- Job: carry a control board in a window of a drum's steel floor and close that window from below.
- The board's buzzer warns people in the room, and the drum is otherwise closed, so its sound must get out here.
- Datum: centre of the window; y points away from the drum's axis.
- Floor window: 256 × 86 mm (x by y), with M4 threads round it on 140 × 102 mm.
- Board: 136 × 84 mm, centred, on M3 standoffs at 126 × 74 mm with 6 mm studs. It goes up through the window with the tray.
- Room in plan: a hatch cover ends at y = -65 mm. Two 9 mm washers sit at x = ±97, y = 66 mm. The drum's wall is 296 mm from its axis, which lies at y = -200 mm.
- Load: the board, under 0.3 kg, shaken as the tower rolls over door strips.
- 400 a year.

A flat plate does both jobs. At 272 × 118 mm it laps the window by 8 mm at the ends and 16 mm along the sides, where the M4 screws pass through 4.5 mm holes. Its outer edge stops 2.4 mm short of the two washers.

The material is 5052 aluminium, 4 mm thick, laser-cut and left flat. The board weighs little; the thickness is there for the standoffs, whose M3 threads get eight turns with no nuts underneath.

For the buzzer there are ten slots, 70 × 4 mm, five at each end. They start 10 mm outside the board's edge, so the board doesn't cover them, and they stay within the window so the floor doesn't either. Together they open about 2,770 mm². They face the ground, so wiping water can't fall in, and any that gets into the drum can run out.

CAD program (CadQuery, mm):

```python
"""Control tray."""

import cadquery as cq

CLEAR = {3: 3.4, 4: 4.5, 5: 5.5, 6: 6.6, 8: 9}  # clearance holes for metric screws
BAY_CORNER = 8
TRAY, TRAY_T, TRAY_HOLES = (272, 118), 4, (140, 102)
VENT, VENT_PITCH, VENT_COUNT, VENT_X = (70, 4), 9, 5, 98  # slots each side of the control board let the buzzer's warning out
CONTROL_HOLES = (126, 74)


def grid(a, b):
    return [(i * a / 2, j * b / 2) for i in (-1, 1) for j in (-1, 1)]


CONTROL_TRAY = {3: grid(*CONTROL_HOLES)}
holes = CONTROL_TRAY

vents = [
    (side * VENT_X + (i - (VENT_COUNT - 1) / 2) * VENT_PITCH, 0)
    for side in (-1, 1)
    for i in range(VENT_COUNT)
]

plate = (
    cq.Workplane("XY")
    .box(*TRAY, TRAY_T, centered=(True, True, False))
    .edges("|Z")
    .fillet(BAY_CORNER)
    .faces(">Z")
    .workplane(origin=(0, 0, TRAY_T))
    .pushPoints(vents)
    .slot2D(*VENT, angle=90)
    .cutThruAll()
)
for d, spots in {CLEAR[4]: grid(*TRAY_HOLES), **holes}.items():
    plate = plate.pushPoints(spots).hole(d)

result = plate
```
